- Quantity: 1,000 a year.
- Removable bottom plate of a small indoor robot; it also carries the battery.
- Datum: plate centre; x across, y along, mm.
- It lies under two frame flanges, between x ±57 and ±71, with M3 threads at (±62.5, ±52).
- End covers under the same flanges begin at y ±94.
- The battery stands on a 70 × 55 pad centred at (0, −20). A strap holds it down with 150 N, by M3 screws from below at (±13, 18.5) and (±13, −58.5).
- Four motors lie across the robot above the plate, centred at y ±88. Each gives off up to 5 W.
- Children handle the robot; fingers must stay out.

The strap's pull sets the strength. The pad presses down with 150 N between screw rows 77 mm apart, so the moment is 75 × 38.5 − 75 × 13.75 = 1,860 N mm. Over only the pad's 70 mm width, a 1.5 mm sheet sees 1,860 / 26.3 = 71 MPa. Aluminium 5052-H32 yields near 190, so a flat plate will do and needs no folds.

It is laser cut and powder coated, 136 × 187 mm with 3 mm corners. That leaves 0.5 mm to each end cover and covers most of both flanges.

Two rows of nine slots, 20 × 3 mm, let air in under the motors. At 3 mm wide they keep fingers out. All eight screw holes are 3.5 mm, so the plate goes on even if the frame's threads sit slightly off.

The model, in CadQuery:

```python
"""Floor."""

import cadquery as cq

WHEELBASE = 190
SHAFT_OFFSET = 7
SHEET = 1.5
SCREW_X = 62.5
FLOOR_SCREW_Y = 52
FLOOR_W, FLOOR_L = 136, 187
M3_CLEAR = 3.5
BATTERY = (70, 55, 23)
BATTERY_Y = -20
STRAP_SCREWS = [(x, y * (BATTERY[1] / 2 + 11)) for x in (-13, 13) for y in (-1, 1)]
MOTOR_Y = WHEELBASE / 2 - SHAFT_OFFSET


def four(x, y):
    return [(a * x, b * y) for b in (-1, 1) for a in (-1, 1)]


floor = (
    cq.Workplane("XY")
    .box(FLOOR_W, FLOOR_L, SHEET, centered=(True, True, False))
    .edges("|Z")
    .fillet(3)
    .faces(">Z")
    .workplane(origin=(0, 0, 0))
    .pushPoints(four(SCREW_X, FLOOR_SCREW_Y) + [(x, y + BATTERY_Y) for x, y in STRAP_SCREWS])
    .hole(M3_CLEAR)
    .faces(">Z")
    .workplane(origin=(0, 0, 0))
    .rarray(12, 2 * (MOTOR_Y - 12), 9, 2)  # vents under the motors
    .slot2D(20, 3, 90)
    .cutThruAll()
)

result = floor
```
